- Ends a robot's upper-arm tube and joins it to the elbow's housing, so that the elbow can be unscrewed.
- Datum: the housing's socket face; z runs toward the tube.
- Socket: 105 mm bore, 11.5 mm deep. Eight countersunk M4 x 12 screws come in radially at z -5.2, from 22.5° in equal steps.
- A rubber band lies on the socket's 114 mm neck and reaches 1.4 mm past its face. The housing beyond is 116 mm across.
- Tube: 110 mm outside, starts at z 14; bored to 104 mm for 26 mm. A 4 mm hole for a 6 mm long dowel sits at z 26.5, 0°.
- Loads: up to 510 N m, in twist or in bending.
- Wires pass through: keep 80 mm free.
- Indoors. One per robot, 30 yearly.

Two round fits on one axis, with a flare between them, make this a turned part. It starts as heavy 6061 tube, the same metal as a light arm would use elsewhere, and is drilled in one jig.

The spigot is 104.9 mm across and 11 mm long, with a 9 mm wall for the eight M4 threads. Under 510 N m of twist each screw carries 510 / (8 × 0.0525) = 1.2 kN.

The other end is a 25 mm lap, 3 mm thick, bonded into the tube with a 0.06 mm glue line. Twist puts 1.2 MPa on the bond and bending 2.4 MPa, so no screws are needed there. One reamed hole takes the dowel, which sets the angle before the glue hardens.

A step 1.6 mm high leaves room for the band's edge. From there the outside falls from 117 to 110 mm. The bore is 87 mm at its narrowest.

The part in CadQuery (millimetres):

```python
"""Upper arm cuff."""

import cadquery as cq

EASY = 0.05  # radial play of a spigot in a milled bore, off the spigot
BOND = 0.03  # half the radial glue line
PIN_TIGHT = 3.98
LEAD = 0.5  # lead-in chamfer

GAP = 1.6  # between a housing's mouth and the next link
BAND_SUNK = 1.5

# Elbow joint
r = 58.5
neck = 11
socket = 105
link_m = 4
link_n = 8
neck_r = r - BAND_SUNK
screw_back = neck / 2 - 0.3  # radial screws, from a socket's end
spigot_inside = socket / 2 - 2 * link_m - 1

# Upper arm tube
TUBE_LAP = 25
d = 110
seat = 104
cuff = 14


def tube_end(length):
    """A flared end: its spigot goes into a socket below z = 0, its lap into the tube."""
    spigot, lap, top = socket / 2 - EASY, seat / 2 - 2 * BOND, length + TUBE_LAP
    flare_low, flare_high = GAP + 2, length - 4
    profile = [
        (spigot_inside, -neck),
        (spigot - LEAD, -neck),
        (spigot, LEAD - neck),
        (spigot, 0),
        (neck_r - 0.1, 0),
        (neck_r - 0.1, GAP),
        (r, GAP),
        (r, flare_low),
        (d / 2, flare_high),
        (d / 2, length),
        (lap, length),
        (lap, top - 1),
        (lap - 0.6, top),
        (lap - 3, top),
        (lap - 3, length - 5),
        (spigot_inside, 1),
    ]
    body = cq.Workplane("XZ").polyline(profile).close().revolve(360, (0, 0, 0), (0, 1, 0))
    for z, radius in ((flare_low, 2), (flare_high, 10)):
        body = body.edges("%CIRCLE").filter(lambda e: abs(e.Center().z - z) < 0.01).fillet(radius)
    return body


piece = tube_end(cuff)

# Radial screw holes in the spigot
screw_hole = (
    cq.Workplane("YZ", origin=(socket / 2, 0, -screw_back))
    .circle(link_m / 2)
    .extrude(-(socket / 2 - spigot_inside + 0.2))
)
for k in range(link_n):
    piece = piece.cut(screw_hole.rotate((0, 0, 0), (0, 0, 1), (180 + 360 * k) / link_n))

# Pin hole in the lap
pin_hole = (
    cq.Workplane("YZ", origin=(seat / 2, 0, cuff + TUBE_LAP / 2))
    .circle(PIN_TIGHT / 2)
    .extrude(-3.5)
)
piece = piece.cut(pin_hole)

result = piece
```
